Four of these brackets join the front and back plates of a toy robot's body to its two M4 shoulder screws, 200,000 a year. Taking the body's centre as datum, the plates' inner faces lie 8.8 mm in front of and behind the shoulder axis, and each plate has M4 screws 5 mm to either side; at each shoulder a bracket from the front and one from the back lie flat on each other, with their outer faces at 10.3 and 11.1 mm, and the same bracket must do for either layer. Nuts 2 mm thick sit on the brackets' inner faces and must clear a spring of 11.3 mm diameter on the centre line, and the joint holds against about 50 mNm from a moving arm.

The layers are 0.8 apart, so the bracket is 0.8 strip, in DC01 because the load is small. The same piece has to sit in either layer, and that shapes its short leg: the hole there is oblong, with centres 5.3 and 6.1 from the bend's outer face, so the plate's screw meets it both ways.

The long leg's hole is round and 8.8 from the bend. It alone fixes the body's depth at 17.6, so nothing has to be set by eye. At that depth the nuts stand about 0.5 off the spring.

The short leg is 9.7 long, so the two on one plate end 2 mm apart. The long leg ends in a radius of 5 round its hole. One progressive die makes all four, with a 0.7 inside bend; they are then tumbled and nickel plated.

The model, in CadQuery:

```python
"""Torso angle. The origin is the bend's outside corner, not the body's centre: the long leg's outer face lies on z = 0 along +y,
and the short leg rises along +z with its outer face, which meets the plate, on y = 0."""

from math import cos, radians, sin, tan
import cadquery as cq

HOLE = 4.3  # ISO 273 fine clearance for M4
STRIP = 10
GAUGE = 0.8
BEND_R = 0.7
TORSO_ANGLE_LAP = (5.3, 5.3 + GAUGE)
TORSO_ANGLE_SHORT = 9.7
TORSO_ANGLE_HOLE = 8.8  # the chest nuts stand 0.5 off the neck spring
TORSO_ANGLE_LONG = TORSO_ANGLE_HOLE + STRIP / 2


def leg_outline(plane, start, length, slot):
    """A leg along +y with a round end, and a hole or a slot between two centres."""
    leg = (
        cq.Workplane(plane)
        .moveTo(-STRIP / 2, start)
        .lineTo(STRIP / 2, start)
        .lineTo(STRIP / 2, length - STRIP / 2)
        .threePointArc((0, length), (-STRIP / 2, length - STRIP / 2))
        .close()
        .moveTo(0, sum(slot) / 2)
    )
    if slot[0] == slot[1]:
        return leg.circle(HOLE / 2)
    return leg.slot2D(slot[1] - slot[0] + HOLE, HOLE, 90)


def setback(angle):
    """From a bend's outside corner to where its radius begins."""
    return (BEND_R + GAUGE) * tan(radians(angle / 2))


angle = 90
long = TORSO_ANGLE_LONG
slot = (TORSO_ANGLE_HOLE, TORSO_ANGLE_HOLE)
short = TORSO_ANGLE_SHORT
hole = TORSO_ANGLE_LAP

corner = setback(angle)
short_leg = cq.Plane(origin=(0, 0, 0), xDir=(-1, 0, 0), normal=(0, sin(radians(angle)), cos(radians(angle))))

bend = (
    cq.Workplane("XZ", origin=(0, corner, 0))
    .moveTo(0, GAUGE / 2)
    .rect(STRIP, GAUGE)
    .revolve(angle, (0, BEND_R + GAUGE), (-1, BEND_R + GAUGE))
)
tab = (
    leg_outline("XY", corner, long, slot)
    .extrude(GAUGE)
    .union(bend)
    .union(leg_outline(short_leg, corner, short, hole).extrude(GAUGE))
)

result = tab
```
